Between a bearing's fixed steel shield and its turning inner ring there is a 0.8 mm gap, and this part has to keep grease in and hose water out there at up to 300 rpm, from -20 to 80 °C. Relative to the plane of the ball centres, the ring is ground to 34 mm out to at least 6.5 mm; the shield is 0.3 mm thick with a 35.6 mm bore, its flat crown has its outer face at 7.4 mm and runs out to about 40 mm across, and a ball cage turns inside, its rounded pockets rising from 4.3 mm at its inner edge, 35.2 mm across, to 4.7 mm at 39 mm across. It must stay fixed to the shield for life without adding to the bearing's width, and 40,000 a year are wanted.

Grease, warm water and a rubbing speed of only π × 0.034 × 5 = 0.5 m/s suit nitrile rubber. It is moulded and vulcanised straight onto the shield, which is first degreased, roughened and coated with a bonding agent for nitrile, since the rubber would peel off bare steel. This gives a lasting bond without another fastening. The rubber covers the back of the crown out to 40 mm for that bond.

Two lips share the work. The inner one has a free bore of 33.2 mm, so the 34 mm ring stretches it by 0.4 mm a side and it stays in contact. It leans toward the balls, so it bends instead of being squeezed, and its free tip stops 5.1 mm from the ball plane. Bending swings the tip about 0.4 mm nearer, to 4.7 mm, but there, some 35.3 mm across, the cage reaches only 4.3 mm, so the lip stays clear of it.

The outer lip has a 34.4 mm bore. It comes within 0.2 mm of the ring, so it turns jets away without adding friction. It ends level with the shield's outer face. The sealing lip ends in a small flat, because a knife edge would not mould cleanly.

The part in FreeCAD (millimetres):

```python
"""Seal lip."""

import math

import FreeCAD as App
import Part
from FreeCAD import Vector

GROOVE_Z = 5.7
SHIELD_BORE, CROWN_D, CHANNEL_D, SHIELD_Z = 35.6, 40.6, 42.4, 7.4
SHIELD_T, SHIELD_BEND = 0.3, 0.6
LIP_D, LIP_Z, LIP_TIP = 33.2, 5.6, 0.5  # the sealing lip leans inward and is stretched over the shoulder
WIPER_D, WIPER_Z, WIPER_TIP = 34.4, 7.4, 0.8  # the outer lip just clears the shoulder and turns jets away
FORK_D, FORK_Z, HEEL_D, HEEL_Z = 35.8, 6.5, 38, 6.2  # where the lips part, and the sealing lip's root

top, floor = SHIELD_Z - SHIELD_T / 2, GROOVE_Z + SHIELD_T / 2
back = CROWN_D / 2 - SHIELD_T

# the lip sits against the shield's underside, which starts to bend down just before the lip's back
slope = math.atan2(top - floor, (CHANNEL_D - CROWN_D) / 2)
bend = CROWN_D / 2 - SHIELD_BEND * math.tan(slope / 2)
under = top - SHIELD_T / 2


def bend_point(r):
    """A point on the underside of the shield's bend, at radius r."""
    return Vector(r, 0, top - SHIELD_BEND + math.sqrt((SHIELD_BEND - SHIELD_T / 2) ** 2 - (r - bend) ** 2))


outline = Part.makePolygon([
    Vector(bend, 0, under),
    Vector(SHIELD_BORE / 2, 0, under),
    Vector(SHIELD_BORE / 2, 0, top),
    Vector(WIPER_D / 2, 0, WIPER_Z),
    Vector(WIPER_D / 2, 0, WIPER_Z - WIPER_TIP),
    Vector(FORK_D / 2, 0, FORK_Z),
    Vector(LIP_D / 2, 0, LIP_Z),
    Vector(LIP_D / 2 + LIP_TIP, 0, LIP_Z - LIP_TIP),
    Vector(HEEL_D / 2, 0, HEEL_Z),
    Vector(back, 0, HEEL_Z),
    bend_point(back),
])
arc = Part.Arc(bend_point(back), bend_point((back + bend) / 2), Vector(bend, 0, under)).toShape()
profile = Part.Face(Part.Wire(outline.Edges + [arc]))
lip = profile.revolve(Vector(0, 0, 0), Vector(0, 0, 1), 360)

result = lip
Part.show(result)
```
